- One of two equal gears that turn a finger's two tubes in opposite directions.
- The shafts are 30 mm apart. Each has a hexagon 7 mm across flats and 4.7 mm long, and both hexagons have a flat facing the other shaft. A cross hole through each shaft, below the gear, lies in line with two opposite corners of its hexagon, square to the line between the shafts.
- One gear of the pair is also driven by a 23-tooth gear, module 1.5, 20° pressure angle, on an axis 32.25 mm away.
- Datum: the hexagon's lower end, level with the lower plate. It stands on the inner ring, 8.2 mm across, of a bearing in that plate; the outer ring begins at 10.8 mm, and the shield between them lies 0.3 mm lower. The driving teeth lie at 0.5 to 5 mm.
- Upper plate at 6 mm, or 5.5 mm with thin sheet; it holds a bearing 13 mm across and 5 mm wide, which stands out below the plate where that is thin.
- Tooth force up to 35 N, a quarter turn to and fro, unlubricated.
- One design for both places; eight a year.

The spacing and the module leave 20 teeth, with a 30 mm pitch diameter. Sintered PA12 gives teeth and hexagon in one step and runs dry. At 35 N the tooth root sees 35 / (4.5 × 1.5 × 0.32) = 16 MPa, about a third of what the nylon bears.

The same gear has to fit both shafts. With both hexagons standing alike, a tooth would otherwise meet a tooth. So the hexagon is turned 4.5° to the teeth, a quarter of the 18° pitch, and the two quarters add up to the half pitch that meshing needs.

The hole goes onto the bar in six ways, though, and 60° is 3⅓ pitches. Only two opposite ways give that quarter; in the others the teeth stand 6° off, which the eye can easily miss. So the top has a sunk dot, 1.5 mm across and 0.5 mm deep, 10 mm from the axis, in line with a corner that lies 4.5° clockwise of a tooth. The gear is pressed on with the dot in line with the shaft's cross hole.

A 10 mm hub, 0.5 mm high, is pressed flush with the hexagon's end and holds the teeth clear of the lower plate. A recess of 14 mm, 0.5 mm deep, clears the upper bearing when the sheet is thin. The hexagonal hole is drawn at 6.92 mm, for a light press on the bar. Sintering strays by about 0.2 mm, more than that grip, so each hole is tried on its bar: a tight one is eased with a file, and a loose one is held with a drop of epoxy. The teeth are thinned by 0.2 mm for backlash.

The part in CadQuery (millimetres):

```python
"""Tube gear. z = 0 is the teeth's underside, 0.5 mm above the brief's datum; the hub reaches down to the datum."""

import math
import cadquery as cq

FLOOR_T = 3
SEAT_T = 5
ROOM_T = 6
ROOM_Z = FLOOR_T + SEAT_T
MODULE = 1.5
TUBE_TEETH = 20
GEAR_W = 4.5
BACKLASH = 0.2
GEAR_Z = ROOM_Z + 0.5
TOOTH_PHASE = 90 / TUBE_TEETH  # a quarter pitch off the hexagon, so that two equal gears mesh
HEX_AF = 7
HEX_GRIP = 0.08
GEAR_HUB_D, GEAR_HUB_H = 10, GEAR_Z - ROOM_Z  # the hub under a tube gear is pressed flush with the hexagon's end
GEAR_RECESS_D, GEAR_RECESS = 14, 0.5  # in a tube gear's top; clears the upper bearing where the sheets are thin
DOT_D, DOT_DEPTH, DOT_R = 1.5, 0.5, 10  # sunk in the top; goes in line with the shaft's cross hole


def gear_outline(teeth):
    """Involute teeth of 20 degrees, the first one on +x."""
    pitch_r = MODULE * teeth / 2
    base_r, tip_r, root_r = pitch_r * math.cos(math.radians(20)), pitch_r + MODULE, pitch_r - 1.25 * MODULE
    involute = lambda r: math.tan(a := math.acos(min(base_r / r, 1))) - a
    half = lambda r: (math.pi * MODULE / 2 - BACKLASH) / (2 * pitch_r) + involute(pitch_r) - involute(r)
    polar = lambda r, a: (r * math.cos(a), r * math.sin(a))
    flank = lambda r, side, n: polar(r, math.tau * n / teeth + side * half(r))
    outline = cq.Workplane("XY").moveTo(*flank(root_r, -1, 0))
    for k in range(teeth):
        outline = (
            outline.lineTo(*flank(base_r, -1, k))
            .threePointArc(flank(pitch_r, -1, k), flank(tip_r, -1, k))
            .threePointArc(polar(tip_r, math.tau * k / teeth), flank(tip_r, 1, k))
            .threePointArc(flank(pitch_r, 1, k), flank(base_r, 1, k))
            .lineTo(*flank(root_r, 1, k))
            .threePointArc(polar(root_r, math.tau * (k + 0.5) / teeth), flank(root_r, -1, (k + 1) % teeth))
        )
    return outline.close()


hub = cq.Workplane("XY").circle(GEAR_HUB_D / 2).extrude(-GEAR_HUB_H)
top = cq.Workplane("XY", origin=(0, 0, GEAR_W))
recess = top.circle(GEAR_RECESS_D / 2).extrude(-GEAR_RECESS)
dot = (  # in line with a corner of the hexagon
    top.transformed(rotate=(0, 0, -TOOTH_PHASE))
    .moveTo(DOT_R, 0)
    .circle(DOT_D / 2)
    .extrude(-DOT_DEPTH)
)
hexagon = (
    cq.Workplane("XY")
    .transformed(rotate=(0, 0, -TOOTH_PHASE))
    .polygon(6, (HEX_AF - HEX_GRIP) / math.cos(math.radians(30)))
    .extrude(ROOM_T, both=True)
)

gear = gear_outline(TUBE_TEETH).extrude(GEAR_W).union(hub).cut(recess).cut(dot).cut(hexagon)

result = gear
```
